Design the gloss top cover of a window cleaning robot, which closes the body, holds down the frame round it and carries the start button's circuit board. Measured from the middle of the flat deck below, the frame's opening is an oblong with round ends from x = -94.2 to 86.7 mm and 36.5 mm to each side, and its ledge lies 2 mm under a crowned surface that peaks at z = 13 mm, with radii of 420 mm along and 180 mm across. The deck has holes for 2.2 mm thread-forming screws from below at x = ±73.5, y = ±9 mm; the board's upper face is at z = 0 with like holes at x = 59, y = ±15.5 mm, and a 20 mm button between them, with a 23 mm flange 2 mm under its face and ears whose 5.2 mm holes slide on the board's supports, is pushed up by its switch and must stop flush. A thumb's push of a few newtons reaches this part through the board, and 50,000 are needed a year.

No screw may show on a gloss face, so everything is fastened from below. The panel is a 2 mm crowned skin in black ABS, moulded in a polished cavity so that it needs no paint.

Six bosses reach down from the skin. Four take the deck's screws and end at z = 0.2 mm, and two carry the button's board at z = 0. They are only 4.6 mm across at their ends, with pilot holes for the 2.2 mm screws. That leaves about 1.4 mm of wall round each hole, which limits sink marks on the gloss side. Each pilot hole stops 1.2 mm under the top face.

The button's hole is about 20.5 mm across, which leaves about 0.2 mm round the button at the surface. The skin round the hole is the button's upper stop. The panel's rim stays plain and rests on the frame's ledge, so that the four deck screws can clamp the frame too. That is why the deck bosses end 0.2 mm above the deck: if they met it just as the rim meets the ledge, bosses 0.1 mm too long would leave the frame loose.

CAD program (FreeCAD, mm):

```python
"""Panel. The deck, z = 0 in the brief, lies at z = 73.5 here; x and y are the same."""

import math
import FreeCAD as App
import Part
from FreeCAD import Vector

WALL = 2
DRAFT = 0.6
DECK_Z = 73.5  # flat deck under the panel
CROWN_Z, CROWN_RX, CROWN_RY = 86.5, 420, 180  # top of the panel, and its radii along and across
PANEL = (-94, 86.5, 36.3)
PANEL_SCREWS = [(x, y) for x in (-73.5, 73.5) for y in (-9, 9)]
DECK_GAP = 0.2  # the deck bosses end so far above the deck, so that their screws press the rim onto the frame's ledge
BUTTON_X, BUTTON_D = 59, 20
KEY_SCREW_Y = 15.5
SMALL_BOSS_D = 4.8
SMALL_PILOT_D = 1.75


def tan(degrees):
    return math.tan(math.radians(degrees))


def pin(x, y, d, z0, z1, draft=DRAFT):
    """A round boss or core pin, d across at z0."""
    return Part.makeCone(d / 2, d / 2 - abs(z1 - z0) * tan(draft), z1 - z0, Vector(x, y, z0))


def oblong(x0, x1, half, z0, z1):
    """A solid with round ends from height z0 up to z1; it narrows by the draft on its way."""
    top = half - (z1 - z0) * tan(DRAFT)
    left, right = x0 + half, x1 - half
    section = Part.makePolygon([
        Vector(left, -half, z0),
        Vector(left, half, z0),
        Vector(left, top, z1),
        Vector(left, -top, z1),
        Vector(left, -half, z0),
    ])
    middle = Part.Face(section).extrude(Vector(right - left, 0, 0))
    ends = []
    for x, turn in ((left, 90), (right, -90)):
        base = Vector(x, 0, z0)
        end = Part.makeCone(half, top, z1 - z0, base, Vector(0, 0, 1), 180)
        end.rotate(base, Vector(0, 0, 1), turn)
        ends.append(end)
    return middle.multiFuse(ends).removeSplitter()


def crown_z(x, y, depth=0.0):
    """Height of the panel's top, or of the face that lies depth under it."""
    return CROWN_Z - CROWN_RX + math.sqrt((CROWN_RX - CROWN_RY + math.sqrt((CROWN_RY - depth) ** 2 - y * y)) ** 2 - x * x)


def crown(depth=0.0, half=70):
    """All that lies under that face."""
    hub, axis = Vector(0, 0, CROWN_Z - CROWN_RX), Vector(0, 1, 0)
    points = [Vector(0, y, crown_z(0, y, depth)) for y in range(-half, half + 1, 20)]
    edge = Part.BSplineCurve()
    edge.interpolate(points)
    sides = Part.makePolygon([points[-1], Vector(0, half, 0), Vector(0, -half, 0), points[0]])
    section = Part.Face(Part.Wire([edge.toShape()] + sides.Edges))
    section.rotate(hub, axis, -22)
    return section.revolve(hub, axis, 44)


key_screws = [(BUTTON_X, -KEY_SCREW_Y), (BUTTON_X, KEY_SCREW_Y)]
panel = oblong(*PANEL, DECK_Z - 2, CROWN_Z + 1)
panel = panel.cut(crown(WALL))
bosses = [pin(x, y, SMALL_BOSS_D - 0.2, DECK_Z + DECK_GAP, CROWN_Z, -DRAFT) for x, y in PANEL_SCREWS]
bosses += [pin(x, y, SMALL_BOSS_D - 0.2, DECK_Z, CROWN_Z, -DRAFT) for x, y in key_screws]
panel = panel.multiFuse(bosses).removeSplitter()
panel = panel.common(crown())
for x, y in PANEL_SCREWS + key_screws:
    panel = panel.cut(pin(x, y, SMALL_PILOT_D + 0.05, DECK_Z, crown_z(x, y, 1.2)))
panel = panel.cut(pin(BUTTON_X, 0, BUTTON_D + 0.3, DECK_Z, CROWN_Z, -DRAFT))

result = panel.removeSplitter()
Part.show(result)
```
